Small servo, third of four gear stages: we need its driving pinion. Measure from the pinion's lower end, z = 0.

- It turns on a fixed, hardened 1.5 mm pin, greased, at up to 770 rpm. Play here shows at the servo's horn.
- Fixed faces lie at z = −0.2 and z = 4.4 mm.
- A brass wheel drives it through a web from z = 0 to 1.6 mm. The web's hole has 10 tooth spaces of module 0.4, cut off at 4.39 mm across and countersunk on top.
- It drives a hardened wheel: 35 teeth, module 0.4, 20 degrees, shift −0.4, at z = 2.1 to 4.1 mm, centres 9.0 mm, reduction 3.5:1. That wheel gives the backlash.

Stall torque is 0.12 N m. Our grinders can't enter a bore under 3 mm. Quantity: 30,000 yearly.

Ten teeth follow from the reduction, with +0.4 shift against undercut. They carry up to 0.12 N m / 2 mm = 60 N on a 2 mm face, about 60 / (2 x 0.4 x 0.3) = 250 MPa at the root, so the working teeth need a hard case.

The bore is the difficulty, since it can't be ground after hardening. Case-hardening steel solves that: the 1.52 mm bore is reamed first, then plugged, and it and the stub take no carbon. Only the working teeth harden. The bore leaves 0.02 mm of play on the pin.

The teeth are hobbed the full length, then the lower 1.6 mm is topped to 4.4 mm across. This stub is 0.01 mm tight in the wheel's hole and is driven by its teeth. A 0.3 mm chamfer finds the countersink.

At 4.3 mm long, the pinion has 0.3 mm of end play. A 60-degree mouth leads it onto the pin.

The part in build123d (millimetres):

```python
"""Second pinion."""

import math
from functools import cache
from build123d import *

PINION_2 = (0.4, 10, 0.4)
PRESSURE_ANGLE, BACKLASH = 20, 0.03  # of each mesh, all taken off the wheel's teeth
LEAD_IN = 0.3
CLOSE_BORE = 1.52
BORE_MOUTH, MOUTH_ANGLE = 1.85, 60  # the lead-in of each gear's bore
STUB_2_D = 4.4
GEAR_2_Z = 25.2
BELL_H = 5.2
BELL_WEB = 1.6
GEAR_TOP_Z = 32.9
PINION_2_PROUD = 0.2  # over the driven wheel, whose teeth so pass under the fixed face above the pinion
PINION_2_Z = GEAR_2_Z + BELL_H - BELL_WEB
PINION_2_L = GEAR_TOP_Z + PINION_2_PROUD - PINION_2_Z


def tip_d(gear):
    module, teeth, shift = gear
    return module * (teeth + 2 + 2 * shift)


def root_d(gear):
    module, teeth, shift = gear
    return module * (teeth - 2.5 + 2 * shift)


def polar(radius, degrees):
    return radius * math.cos(math.radians(degrees)), radius * math.sin(math.radians(degrees))


def thinning(gear):
    """Wheels, which are shifted inward and have the broader tips, give all of the backlash."""
    return BACKLASH if gear[2] < 0 else 0


def flank(gear, top_d=None, play=0.0):
    """(radius, half the tooth's angle) from root to tip along the involute; play is added to flanks and roots."""
    module, teeth, shift = gear
    alpha = math.radians(PRESSURE_ANGLE)
    pitch_r = module * teeth / 2
    base_r, root_r, top_r = pitch_r * math.cos(alpha), root_d(gear) / 2 + play, (top_d or tip_d(gear)) / 2
    thickness = module * (math.pi / 2 + 2 * shift * math.tan(alpha)) - thinning(gear) + 2 * play
    start_r = max(base_r, root_r)
    points = []
    for radius in (start_r, (2 * start_r + top_r) / 3, top_r):
        roll = math.acos(base_r / radius)
        points.append((radius, math.degrees(thickness / 2 / pitch_r + math.tan(alpha) - alpha - math.tan(roll) + roll)))
    return [(root_r, points[0][1])] * (root_r < start_r) + points


def gear_outline(gear, **options):
    """Spur teeth, the first one centred on +x."""
    points, pitch = flank(gear, **options), 360 / gear[1]
    (root_r, root_a), (top_r, top_a) = points[0], points[-1]
    with BuildLine() as tooth:
        for side in (-1, 1):
            way = [polar(r, side * a) for r, a in points]
            ThreePointArc(*way[-3:])
            if len(way) > 3:
                Line(*way[:2])
        CenterArc((0, 0), top_r, -top_a, 2 * top_a)
        CenterArc((0, 0), root_r, root_a, pitch - 2 * root_a)
    with BuildSketch() as outline:
        make_face([edge.rotate(Axis.Z, k * pitch) for k in range(gear[1]) for edge in tooth.edges()])
    return outline.sketch


def side_outline(points):
    """A closed outline of (x, z) points; for a turned piece, its half section."""
    with BuildSketch() as outline:
        with BuildLine():
            Polyline(*points, close=True)
        make_face()
    return Plane.XZ * outline.sketch


def mouth(d, angle=90):
    """The cone of a countersink that is d across at z = 0, and points up."""
    with BuildPart() as cone:
        revolve(side_outline([(0, 0), (d / 2, 0), (0, d / 2 / math.tan(math.radians(angle / 2)))]), Axis.Z)
    return cone.part


def pinion(gear, length, bore, stub_d, stub_l, lead_in):
    """A pinion whose lower end is topped and chamfered to a stub for its wheel; lead_in is the cone at its bore's mouth."""
    with BuildPart() as piece:
        extrude(gear_outline(gear), length, dir=(0, 0, 1))
        revolve(side_outline([(stub_d / 2 - LEAD_IN, 0), (tip_d(gear), 0), (tip_d(gear), stub_l), (stub_d / 2, stub_l), (stub_d / 2, LEAD_IN)]), Axis.Z, mode=Mode.SUBTRACT)
        with Locations((0, 0, length)):
            Hole(bore / 2)
        add(lead_in, mode=Mode.SUBTRACT)
    return piece.part


@cache
def make_second_pinion():
    # Its bore is too fine to grind: it is reamed to size before the teeth are hardened
    return pinion(PINION_2, PINION_2_L, CLOSE_BORE, STUB_2_D, BELL_WEB, mouth(BORE_MOUTH, MOUTH_ANGLE))


result = make_second_pinion()
```
